- Lower link of a robot leg. It hangs from the knee and carries the wheel's motor. 800 a year.
- Datum: knee axis on the inboard face; x toward the axle, z outboard.
- Knee: inner ring of a 12 x 18 x 4 bearing from z = -0.4 to -4.4; an M3 screw in a 4 mm steel tube passes through.
- Axle at x = 100. Motor 28 across, mounting face at z = -5, body outboard. M2.5 threads 19 apart along x and 16 apart across. The base is still up to z = 1; above z = 1.5 the bell spins.
- A 6 mm magnet sticks out behind the motor to z = -8.2.
- Three motor leads leave the base toward the knee, with a 7.9 x 4.8 plug already fitted.
- An 8 mm cable is tied to the link 45 from the knee.
- Tyre's inner face at z = 14.5.
- Motor runs up to 30 °C over a 30 °C room; sideways knock of 20 N at the axle.

PLA softens at about the temperature this motor can reach, so the shank is PETG. It prints on its outboard face, with the knee journal upright and supports inside the cup.

The bar is 7 mm thick and 18 mm wide. Two 7.5 mm slots lighten it and leave solid material at 45 mm for the cable tie. If the shank takes the whole knock, the slotted section sees about 18 MPa.

The motor sits in a 36 mm cup with a 2.4 mm floor. A 28.2 mm bore centres the still base; above it the cup opens to 30 mm, 1 mm clear of the spinning bell. The bore does the locating, so the four screw holes are a loose 3.1 mm. An 8 mm hole clears the magnet.

The plug can't be threaded through a closed slit. A 9 mm wide notch, open to the cup's mouth, lets it through first, and the leads follow as the motor sinks in.

At the knee, a ribbed journal and a 0.4 mm shoulder carry the bearing's inner ring.

The part in FreeCAD (millimetres):

```python
"""Inner shank. Origin: knee axis on the inboard face."""

import math

import FreeCAD as App
import Part
from FreeCAD import Vector

SHANK = 100
PRESS, SLIP, LEAD_IN, EDGE = 0.08, 0.2, 0.4, 0.8
CRUSH_D = 1.2
JOURNAL_RIBS = 6
COARSE_25 = 3.1
KNEE_BEARING = (12, 18, 4)
SHOULDER, SHOULDER_H = 1.6, 0.4  # on the diameter, so that it touches one ring only
LINK_T = 7
SHANK_W, BLEND_R = 18, 50
INNER_EYE, INNER_SLOTS, INNER_SLOT_W = 36, ((21, 40), (51, 70)), 7.5
CUP_H, CUP_FLOOR, CUP_SLIT = 7.4, 2.4, (13, 2.4)
PLUG_WAY = (5.5, 9)  # passes the motor's plug beside the cup
KNEE_SPACER = (3.1, 4, 12)
JOURNAL_L = 2.8
MOTOR_D = 28
BASE_LONG = 19
BASE_SHORT = 16
BASE_HOLES = [(k * BASE_LONG / 2, 0) for k in (-1, 1)] + [(0, k * BASE_SHORT / 2) for k in (-1, 1)]
MAGNET_D = 6
ORIGIN, X, Z = Vector(0, 0, 0), Vector(1, 0, 0), Vector(0, 0, 1)


def turned(*points):
    """The half section of a round piece, as (diameter, z) corners."""
    corners = [Vector(d / 2, 0, z) for d, z in points]
    return Part.Face(Part.makePolygon(corners + corners[:1]))


def crush_rib(length):
    """Stands on z = 0; the ring comes over its tapered end"""
    section = turned((0, 0), (CRUSH_D, 0), (CRUSH_D, length - CRUSH_D / 2), (CRUSH_D / 2, length), (0, length))
    return section.revolve(ORIGIN, Z, 360)


def on_journal(rib, diameter):
    """Copies of the rib, spread around the journal."""
    first = rib.translated(Vector((diameter + PRESS - CRUSH_D) / 2, 0, 0))
    return [first.rotated(ORIGIN, Z, k * 360 / JOURNAL_RIBS) for k in range(JOURNAL_RIBS)]


def shank_outline(eye):
    """A round-ended bar that blends into its eye; origin at the knee."""
    w, r = SHANK_W / 2, eye / 2
    # Centre of the upper blend, and the points where it starts, is halfway and meets the eye
    centre = Vector(SHANK - math.sqrt((r + BLEND_R) ** 2 - (w + BLEND_R) ** 2), w + BLEND_R, 0)
    to_eye = (Vector(SHANK, 0, 0) - centre).normalize()
    start = Vector(centre.x, w, 0)
    middle = centre + (to_eye + Vector(0, -1, 0)).normalize() * BLEND_R
    end = centre + to_eye * BLEND_R

    def low(p):
        return Vector(p.x, -p.y, 0)

    edges = [
        Part.Arc(Vector(0, w, 0), Vector(-w, 0, 0), Vector(0, -w, 0)).toShape(),
        Part.LineSegment(Vector(0, -w, 0), low(start)).toShape(),
        Part.Arc(low(start), low(middle), low(end)).toShape(),
        Part.Arc(low(end), Vector(SHANK + r, 0, 0), end).toShape(),
        Part.Arc(end, middle, start).toShape(),
        Part.LineSegment(start, Vector(0, w, 0)).toShape(),
    ]
    return Part.Face(Part.Wire(edges))


def slot_outline(start, end, slot_w):
    """A round-ended slot along x, from start to end."""
    r = slot_w / 2
    a, b = start + r, end - r
    edges = [
        Part.LineSegment(Vector(a, -r, 0), Vector(b, -r, 0)).toShape(),
        Part.Arc(Vector(b, -r, 0), Vector(end, 0, 0), Vector(b, r, 0)).toShape(),
        Part.LineSegment(Vector(b, r, 0), Vector(a, r, 0)).toShape(),
        Part.Arc(Vector(a, r, 0), Vector(start, 0, 0), Vector(a, -r, 0)).toShape(),
    ]
    return Part.Face(Part.Wire(edges))


def knee_journal():
    """Shoulder and ribbed journal for the F6701 bearing"""
    bore = KNEE_BEARING[0]
    journal, end = bore - SLIP, -SHOULDER_H - JOURNAL_L
    section = turned((0, 0), (bore + SHOULDER, 0), (bore + SHOULDER, -SHOULDER_H), (journal, -SHOULDER_H), (journal, end + LEAD_IN), (journal - 2 * LEAD_IN, end), (0, end))
    stub = section.revolve(ORIGIN, Z, 360)
    rib = crush_rib(JOURNAL_L - SLIP).rotated(ORIGIN, X, 180).translated(Vector(0, 0, -SHOULDER_H))
    return stub.multiFuse(on_journal(rib, bore)).removeSplitter()


floor = CUP_FLOOR - CUP_H
shank = shank_outline(INNER_EYE).extrude(Vector(0, 0, LINK_T))
shank = shank.makeChamfer(EDGE, [e for e in shank.Edges if e.CenterOfMass.z > LINK_T - 0.01])
for start, end in INNER_SLOTS:
    shank = shank.cut(slot_outline(start, end, INNER_SLOT_W).extrude(Vector(0, 0, LINK_T)))
shank = shank.fuse(knee_journal()).removeSplitter()
shank = shank.cut(Part.makeCylinder((KNEE_SPACER[1] + SLIP) / 2, LINK_T + CUP_H + 2, Vector(0, 0, -CUP_H - 1)))
cup_body = turned((0, 0), (INNER_EYE, 0), (INNER_EYE, EDGE - CUP_H), (INNER_EYE - 2 * EDGE, -CUP_H), (0, -CUP_H))
shank = shank.fuse(cup_body.revolve(ORIGIN, Z, 360).translated(Vector(SHANK, 0, 0))).removeSplitter()
# The cup pilots the motor's base and clears its bell
pilot, room = MOTOR_D + SLIP, MOTOR_D + 2
cup = turned((0, -CUP_H), (MAGNET_D + 2, -CUP_H), (MAGNET_D + 2, floor), (pilot, floor), (pilot, -1), (room, 0), (room, LINK_T), (0, LINK_T))
shank = shank.cut(cup.revolve(ORIGIN, Z, 360).translated(Vector(SHANK, 0, 0)))
for x, y in BASE_HOLES:
    shank = shank.cut(Part.makeCylinder(COARSE_25 / 2, CUP_FLOOR, Vector(SHANK + x, y, -CUP_H)))
# Slit for the phase leads
slit = -CUP_SLIT[1] - 1.2
shank = shank.cut(Part.makeBox(10, CUP_SLIT[0], CUP_SLIT[1], Vector(SHANK - INNER_EYE / 2 + 2 - 5, -CUP_SLIT[0] / 2, slit)))
# It is open to the cup's mouth: the plug goes through first, and the leads follow as the motor sinks
plug = Part.makeBox(2 * PLUG_WAY[0], PLUG_WAY[1], LINK_T - slit, Vector(SHANK - INNER_EYE / 2 - PLUG_WAY[0], -PLUG_WAY[1] / 2, slit))
plug = plug.makeFillet(1, [e for e in plug.Edges if abs(e.Vertexes[0].Z - e.Vertexes[-1].Z) > 1])
shank = shank.cut(plug)

result = shank.removeSplitter()
Part.show(result)
```
